- 24,000 a year, one at each end of a servo motor's rotor.
- Job: gives places for correcting the rotor's unbalance, and stops the magnets from creeping along the core.
- Shaft seat: 45.06 (-0.006/+0.010). The ring must stay put there without any other fixing.
- The front ring fills a 3.0 gap between a 49 shaft shoulder and the core's end; the rear one lies against the core's other end.
- Core: 95.7 across. The magnets stand on it from radius 48 to 52.5, with their ends flush with the core's.
- The stator's insulated winding begins at radius 53.5.
- 2,500 rpm, about 110 °C.

The ring touches the ends of the magnets, and ordinary steel would short their flux. I use 304 stainless, blanked and pierced from 3 mm sheet in one stroke to fill the gap at the shoulder.

It is 100 across, so it covers the magnets' ends by 2 and stays 3.5 inside the winding. The bore is finished to 45 JS7 after blanking, because a punched edge would not hold the fit. On the 45.06 seat it is 0.04 to 0.08 tight. A 0.5 chamfer on one side leads it on.

Twelve 6 mm holes on an 80 circle give a place for a weight every 30°. A steel plug that fills one weighs 0.67 g, which corrects 0.67 x 40 = 27 g mm.

The model, in CadQuery:

```python
"""Balance ring."""

import cadquery as cq

LEAD_IN = 0.5
CORE_BORE = 45
BALANCE_OD, BALANCE_T, BALANCE_CIRCLE, BALANCE_HOLES, BALANCE_HOLE = 100, 3, 80, 12, 6


ring = (
    cq.Workplane("XY")
    .circle(BALANCE_OD / 2)
    .circle(CORE_BORE / 2)
    .extrude(BALANCE_T)
    .faces("<Z")
    .edges(cq.selectors.RadiusNthSelector(0))
    .chamfer(LEAD_IN)
    .faces(">Z")
    .workplane(origin=(0, 0, 0))
    .polarArray(BALANCE_CIRCLE / 2, 0, 360, BALANCE_HOLES)
    .hole(BALANCE_HOLE)
)

result = ring
```
